Job: press a plastic guide shoe down onto a gear rack, set the backlash, and stop the shoe from travelling with the rack. Depths are below the top face of the actuator's housing.

- Housing: M16 x 1.5 thread, vertical, from the top face down to 19.5 mm, where it opens into the shoe's round way.
- Shoe: a pocket 14 mm across, its floor at 24 mm and its rim at 20 mm. The floor may carry 5 MPa.
- Upward force from the shoe: 457 N.
- A brass-tipped M6 screw presses on this piece from the side at 9 mm, to lock it.
- It is turned from above with a hand key, and stands at most 3 mm above the housing.
- Workshop air and oil mist.
- 800 a year.

The piece is an adjuster and a peg in one, turned from 303 stainless, which cuts freely and does not rust where it shows.

Its peg is a plain dog point, 13.8 mm across, with 0.1 a side in the pocket. Inside the 0.3 chamfer the flat is 13.2 across, so 457 N makes 3.3 MPa, under the 5 allowed. The dog is 5 long: it reaches from the pocket's floor at 24 to 19, just above the way, so no thread rubs the shoe. A 1 mm cone leads into the thread.

At 25.5 mm long, the screw stands 1.5 above the housing. The socket is drilled and broached for an 8 mm key, 7 deep. The locking screw presses below the broached part, where at least 3.9 mm of metal, measured to the thread's crest, backs it.

A pitch of 1.5 moves the shoe 0.04 mm for 10 degrees of the key, fine enough to set backlash by feel.

CAD program (CadQuery, mm):

```python
"""Shoe screw. z = 0 is the dog's tip, on the pocket's floor 24 mm below the housing's top face; z points up."""

from math import radians, sqrt, tan
import cadquery as cq

BARREL_Z = 110
SMALL_EDGE = 0.3
DRILL_POINT = 140
HOUSING_H = 150
SHOE_POCKET_D, SHOE_POCKET_Z = 14, 16
SHOE_SCREW_D = 16
SHOE_SCREW_PROUD = 1.5
SHOE_SCREW_L = HOUSING_H + SHOE_SCREW_PROUD - BARREL_Z - SHOE_POCKET_Z
SHOE_DOG_D, SHOE_DOG_L = SHOE_POCKET_D - 0.2, 5  # the teeth part with 457 N at 10 bar, which is 3.3 MPa on the acetal
KEY_AF, KEY_DEPTH, KEY_DRILL, KEY_DRILL_DEPTH, KEY_MOUTH = 8, 7, 8.2, 9, 0.7  # hexagon socket


def point_length(d, angle=DRILL_POINT):
    return d / 2 / tan(radians(angle / 2))


def hexagon_socket(top):
    """Drilled, then broached for an 8 mm key."""
    r = KEY_DRILL / 2
    drilled = (
        cq.Workplane("XZ", origin=(0, 0, top))
        .polyline([
            (0, 0),
            (r + KEY_MOUTH, 0),
            (r, -KEY_MOUTH),
            (r, -KEY_DRILL_DEPTH),
            (0, -KEY_DRILL_DEPTH - point_length(KEY_DRILL)),
        ])
        .close()
        .revolve(360, (0, 0, 0), (0, 1, 0))
    )
    broached = cq.Workplane("XY", origin=(0, 0, top)).polygon(6, 2 * KEY_AF / sqrt(3)).extrude(-KEY_DEPTH)
    return drilled.union(broached)


SHOE_SCREW_OUTSIDE = [
    (0, 0),
    (SHOE_DOG_D / 2, 0),
    (SHOE_DOG_D / 2, SHOE_DOG_L),
    (SHOE_SCREW_D / 2, SHOE_DOG_L + 1),
    (SHOE_SCREW_D / 2, SHOE_SCREW_L),
    (0, SHOE_SCREW_L),
]

screw = (
    cq.Workplane("XZ")
    .polyline(SHOE_SCREW_OUTSIDE)
    .close()
    .revolve(360, (0, 0, 0), (0, 1, 0))
    .faces("<Z").edges().chamfer(SMALL_EDGE)
    .faces(">Z").edges().chamfer(1)
    .cut(hexagon_socket(SHOE_SCREW_L))
)

result = screw
```
